A removable panel on a survey boat's after deck carries a lifting handle. The deck is only 2.5 mm of ASA, too thin to hold the panel's screws. Design the piece under the deck that does.

- Deck opening: 72 long, 110 wide aft and 120 wide forward, corners 8. It must stay clear, since equipment goes in through it.
- The flat of the deck round it: 108 long, 144 wide aft and 158 forward.
- Four stainless M4 screws come down through the deck, 43.5 aft of the middle at ±62 and 43.5 forward at ±68. They reach 7.5 mm below the deck's inner face.
- Lifting the boat by this handle pulls up with 250 N.
- The panel comes off for service many times; damp, salty air.

Yearly need: 120.

Repeated service calls for metal threads, so the frame is 6 mm aluminium 6061, laser cut, then drilled and tapped M4. Six millimetres is one and a half screw diameters of thread, and the 7.5 mm of screw fills it. Left dry, though, stainless screws seize in bare aluminium in salty air, and would tear these threads out. So the screws go in with a metal-free marine anti-seize paste, renewed each time the panel is refitted. The paste also makes them turn more easily, so they are tightened to a lower torque than dry ones.

It is one closed ring, not four loose nuts, because it also stiffens the cut edge of the thin deck and keeps it flat under the panel's seal. The outline is 102 long and 138 to 152 wide, just inside the deck's flat. That leaves a band 15 mm wide along every side, with the screws near its middle.

The ring is bonded under the deck. Lifting presses it up against the skin, so the glue only has to hold it in place and seal round the screw holes. The 250 N comes to about 63 N a screw.

The model, in CadQuery:

```python
"""Panel frame."""

import cadquery as cq

SIDES = (1, -1)  # port, starboard
PANEL = (102, 138, 152, 8)
PANEL_OPENING = (72, 110, 120, 8)
PANEL_FRAME_T = 6
PANEL_SCREWS = [(x, s * y) for x, y in ((-43.5, 62), (43.5, 68)) for s in SIDES]


def trapezium(length, aft, fore, radius):
    """A panel's or hatch's outline about its middle, narrower at one end."""
    x, a, f = length / 2, aft / 2, fore / 2
    return (
        cq.Sketch()
        .polygon([(-x, -a), (x, -f), (x, f), (-x, a), (-x, -a)])
        .vertices()
        .fillet(radius)
    )


outline = trapezium(*PANEL)
opening = trapezium(*PANEL_OPENING)
thickness = PANEL_FRAME_T
holes = PANEL_SCREWS
d = 4  # tapped M4; the stainless screws go in with metal-free anti-seize paste at every fitting

ring = (
    cq.Workplane("XY")
    .placeSketch(outline)
    .extrude(thickness)
    .cut(cq.Workplane("XY").placeSketch(opening).extrude(thickness))
    .faces(">Z")
    .workplane(origin=(0, 0, 0))
    .pushPoints(holes)
    .hole(d)
)

result = ring
```
